- What it does: forms the leading edge of a drone's centre wing and joins the upper and lower skins there.
- Two an aircraft, one on each side of the middle; 200 a year.
- Along the span: a cable harness 25 mm wide leaves at the middle; the next fitting begins 485 mm out. The section is constant.
- Section datum: the foremost point of the wing, with height from its underside. The outer surface is a Bezier curve with poles (5, 3), (-1.5, 6), (-1.4, 11), (4, 16).
- Both skins are 0.6 mm thick and bonded with 0.15 mm of glue. They begin at the curve's two ends and carry on its direction.
- A foam web stands 29 mm behind the leading edge.
- It meets hands, stones and grass, in sun and rain.

The nose has a radius of about 5 mm at its tightest. Bending a 0.6 mm skin round it would strain the wood by 0.3 / 5 = 6 %, which splits it, so the leading edge has to be a solid piece.

I use spruce: light, easily shaped, and simple to glue to wooden skins. The section is constant, so it is run as a moulding, sawn to 470.9 mm and painted, with its rebates left bare for the glue. That length starts 14 mm from the middle, clear of the harness, and stops 0.1 mm short of the fitting.

Rebates 0.75 mm deep take skin and glue, so the outside runs on without a step. Behind them are laps of about 4.5 mm below and 5.7 mm above, 1.7 mm thick, which give each skin a bonding surface. The upper lap follows the centre wing's own curve, so the glue stays within 0.05 mm of the brief's 0.15 mm, and ordinary epoxy fills it. One moulding for the whole wing would have to follow the tighter curve of the wing tip. Here the upper skin would stand off it, and the glue would grow to 0.5 mm at the lap's rear edge, three times what the brief gives. So the centre wing has a moulding of its own, 94 m a year, at the price of a second set of cutters. The back is coved to leave a 2.4 mm wall round the nose. That saves weight and still takes a knock.

The part in CadQuery (millimetres):

```python
"""Centre nose strip. One on each side of the harness.
Z runs up from the wing's underside, and Y along the strip from its own middle, 249.45 mm from the aircraft's."""

import cadquery as cq

GLUE = 0.1  # bond line
SKIN_GLUE = 0.15  # bond line inside a formed shell or a bent skin
ROOT_NOSE = 210
SKIN_T = 0.6
CHIN, NOSE, CROWN = [(5, 3), (11.5, 0), (26, 0)], [(5, 3), (-1.5, 6), (-1.4, 11), (4, 16)], [(4, 16), (17.5, 28.5), (55, 39), (120, 37), (ROOT_NOSE, 16)]
CENTRE_HALF = 485
NOSE_WALL = 2.4
LAP_T = 1.7
LAP_SHARES = (0.28, 0.07)  # of the chin's and the crown's curve
HARNESS_HOLE = 25


def length(pair):
    return pair[1] - pair[0]


def arcs(sketch, points):
    """A chain of arcs through an odd number of points, from the first, where the sketch stands."""
    for middle, end in zip(points[1::2], points[2::2]):
        sketch = sketch.threePointArc(middle, end)
    return sketch


def on_curve(poles, u, inset):
    """A point so far to the right of a Bezier curve."""
    points = [complex(*pole) for pole in poles]
    while len(points) > 2:
        points = [a + (b - a) * u for a, b in zip(points, points[1:])]
    way = points[1] - points[0]
    point = points[0] + way * (u - 1j * inset / abs(way))
    return point.real, point.imag


def crown_point(u, inset=0):
    """(X, Z) on the upper skin: u runs from 0 at its front edge to 1 at the hinge line."""
    return on_curve(CROWN, u, inset)


def nose_point(u, inset=0):
    """(X, Z) on the leading edge: u runs from 0 at the lower skin to 1 at the upper."""
    return on_curve(NOSE, u, inset)


def chin_point(u, inset=0):
    """(X, Z) on the lower skin: u runs from 0 at its front edge to 1 where the flat begins."""
    return on_curve(CHIN, u, -inset)


INSIDE = SKIN_T + SKIN_GLUE


def nose_strip_section():
    """Round in front, rebated for both skins and coved behind. X runs aft from the leading edge.
    The upper lap follows the centre wing's own crown, which keeps the glue thin."""
    def lap(point, share):
        return [*(point(share * f, INSIDE) for f in (0.5, 1)), point(share, INSIDE + LAP_T)]
    face = [nose_point(0.01 + 0.98 * k / 8) for k in range(9)]
    cove = [nose_point(u, NOSE_WALL) for u in (1, 0.75, 0.5, 0.25, 0)]
    sketch = arcs(cq.Workplane("XZ").moveTo(*face[0]), face)
    sketch = sketch.polyline([nose_point(0.99, INSIDE), *lap(crown_point, LAP_SHARES[1]), cove[0]], includeCurrent=True)
    sketch = arcs(sketch, cove)
    sketch = sketch.polyline([*lap(chin_point, LAP_SHARES[0])[::-1], nose_point(0.01, INSIDE)], includeCurrent=True)
    return sketch.close()


CENTRE_STRIP_Y = (HARNESS_HOLE / 2 + 1.5, CENTRE_HALF - GLUE)
section = nose_strip_section()
long = length(CENTRE_STRIP_Y)

result = section.extrude(long / 2, both=True)
```
